A scrubbing head is raised and pressed down by a rocker, which is your part. Positions are in mm: x from the centreline, y rearward, z from the ground.

It swings from −3° to +9.5° on a 9.525 shaft at y −109, z 72, between bearing faces 97.2 apart. An actuator's bracket stands on it with M4 screws at x 0, y −104.5 and −84.5, and its pin is 18 above that seat, at z 143.5. It pushes with up to 600 N.

Two 8 mm pins rise from the head's top (z 85.5) at x ±28, y −205. Their heads, with undersides at z 125.5, are what the rocker lifts by. Springs round the pins, 15 outside and 45 long when free, press the head down with 52 N each at full pressure on a level floor. The head must also float up 7° on its own, and stop there. A 34.9 suction pipe, which moves only up and down, stands at x 0, y −145, up to z 193. It works in the damp. Make 2,000 a year.

One bent U does the whole job. Its top plate presses the springs and catches the pin heads, and its two legs reach down to the shaft. I use 3.04 mm S235, laser cut, bent and zinc plated. The shaft's 9.6 mm holes are drilled through both legs together after bending, so they line up. At 96 mm wide it has 0.6 mm of play at each bearing face.

If the head jams, 600 N at a 71.5 mm lever puts 43 N m on the yoke, or about 450 N at the pins. Forty millimetres behind them the legs alone, each about 22 mm deep, see 37 MPa.

The pins pass through slots of 14.4 × 8.5 mm, because they lean as the head floats. The slots' rear ends stop them at 7°. A 54 × 41 mm opening clears the suction pipe. It is long fore and aft, since the top plate moves about 9 mm rearward at full lift.

The part in FreeCAD (millimetres):

```python
"""Yoke."""

import math
import FreeCAD as App
import Part
from FreeCAD import Vector

SIDES = (-1, 1)
FAR = 400  # past the robot on every side
T30 = 3.04
CLEAR = {3: 3.4, 4: 4.5, 5: 5.5, 6: 6.6}  # clearance holes
ROLLER_R = 40
PIVOT = (-109, 72)  # y, z of the head's cross shaft
SQUEEGEE_Y = -145


def rounded(points, x):
    """A face at x through corners (y, z) or (y, z, radius)."""
    corners = [Vector(x, p[0], p[1]) for p in points]
    bends = []
    for i, p in enumerate(points):
        c = corners[i]
        if len(p) == 2:
            bends.append([c])
            continue
        r = p[2]
        u = (corners[i - 1] - c).normalize()
        v = (corners[(i + 1) % len(corners)] - c).normalize()
        half = u.getAngle(v) / 2
        start = c + u * (r / math.tan(half))
        middle = c + (u + v).normalize() * (r / math.sin(half) - r)
        end = c + v * (r / math.tan(half))
        bends.append([start, middle, end])
    edges = []
    for i, b in enumerate(bends):
        edges.append(Part.makeLine(bends[i - 1][-1], b[0]))
        if len(b) == 3:
            edges.append(Part.Arc(*b).toShape())
    return Part.Face(Part.Wire(edges))


X, Y, Z = Vector(1, 0, 0), Vector(0, 1, 0), Vector(0, 0, 1)
HOOD_R = 43
HOOD_WALL = 2.5
HOOD_TOP = ROLLER_R + HOOD_R + HOOD_WALL
YOKE_HALF = 48
YOKE_Y = (-220, -76)
YOKE_BORE = 9.6
GUIDE_L = 40
YOKE_TOP = HOOD_TOP + GUIDE_L
GUIDE_SLOT = (14.4, 8.5, -202.3)
SPRINGS = [(s * 28, -205) for s in SIDES]
CLEVIS_PITCH = 20
LIFT_PIN_Y = -94.5


def bend(a, length, out, turn, t):
    """A quarter bend along y. The flat ends at a, on its inner face, and runs toward out; the leg goes toward turn."""
    k = math.sqrt(0.5)

    def at(u, v):
        return a + out * u + turn * v

    profile = Part.Wire([
        Part.Arc(at(0, 0), at(t * k, t - t * k), at(t, t)).toShape(),
        Part.makeLine(at(t, t), at(2 * t, t)),
        Part.Arc(at(2 * t, t), at(2 * t * k, t - 2 * t * k), at(0, -t)).toShape(),
        Part.makeLine(at(0, -t), at(0, 0)),
    ])
    return Part.Face(profile).extrude(Y * length)


def slot(length, width, x, y):
    """A cutter for a slot along y through the top plate."""
    r, h, z = width / 2, (length - width) / 2, YOKE_TOP - T30 - 1
    profile = Part.Wire([
        Part.Arc(Vector(x + r, y + h, z), Vector(x, y + h + r, z), Vector(x - r, y + h, z)).toShape(),
        Part.makeLine(Vector(x - r, y + h, z), Vector(x - r, y - h, z)),
        Part.Arc(Vector(x - r, y - h, z), Vector(x, y - h - r, z), Vector(x + r, y - h, z)).toShape(),
        Part.makeLine(Vector(x + r, y - h, z), Vector(x + r, y + h, z)),
    ])
    return Part.Face(profile).extrude(Z * (T30 + 2))


flat, low = YOKE_HALF - 2 * T30, YOKE_TOP - 2 * T30
length = YOKE_Y[1] - YOKE_Y[0]

plate = Part.makeBox(2 * flat, length, T30, Vector(-flat, YOKE_Y[0], YOKE_TOP - T30))
plate = plate.cut(slot(54, 41, 0, SQUEEGEE_Y - 4))
for x, _ in SPRINGS:
    plate = plate.cut(slot(GUIDE_SLOT[0], GUIDE_SLOT[1], x, GUIDE_SLOT[2]))
for s in SIDES:
    screw = Vector(0, LIFT_PIN_Y + s * CLEVIS_PITCH / 2, YOKE_TOP - T30 - 1)
    plate = plate.cut(Part.makeCylinder(CLEAR[4] / 2, T30 + 2, screw))

sides = []
for s in SIDES:
    sides.append(bend(Vector(s * flat, YOKE_Y[0], YOKE_TOP - T30), length, X * s, -Z, T30))
    leg = rounded([
        (YOKE_Y[0], low),
        (YOKE_Y[0], low - 16, 5),
        (-165, low - 16, 20),
        (PIVOT[0] - 12, PIVOT[1] + 8, 10),
        (PIVOT[0] - 12, PIVOT[1] - 12, 10),
        (PIVOT[0] + 13, PIVOT[1] - 12, 10),
        (PIVOT[0] + 13, PIVOT[1] + 12, 10),
        (YOKE_Y[1], low - 16, 10),
        (YOKE_Y[1], low),
    ], s * YOKE_HALF)
    sides.append(leg.extrude(X * (-s * T30)))

yoke = plate.multiFuse(sides)
yoke = yoke.cut(Part.makeCylinder(YOKE_BORE / 2, 2 * FAR, Vector(-FAR, *PIVOT), X))

result = yoke.removeSplitter()
Part.show(result)
```
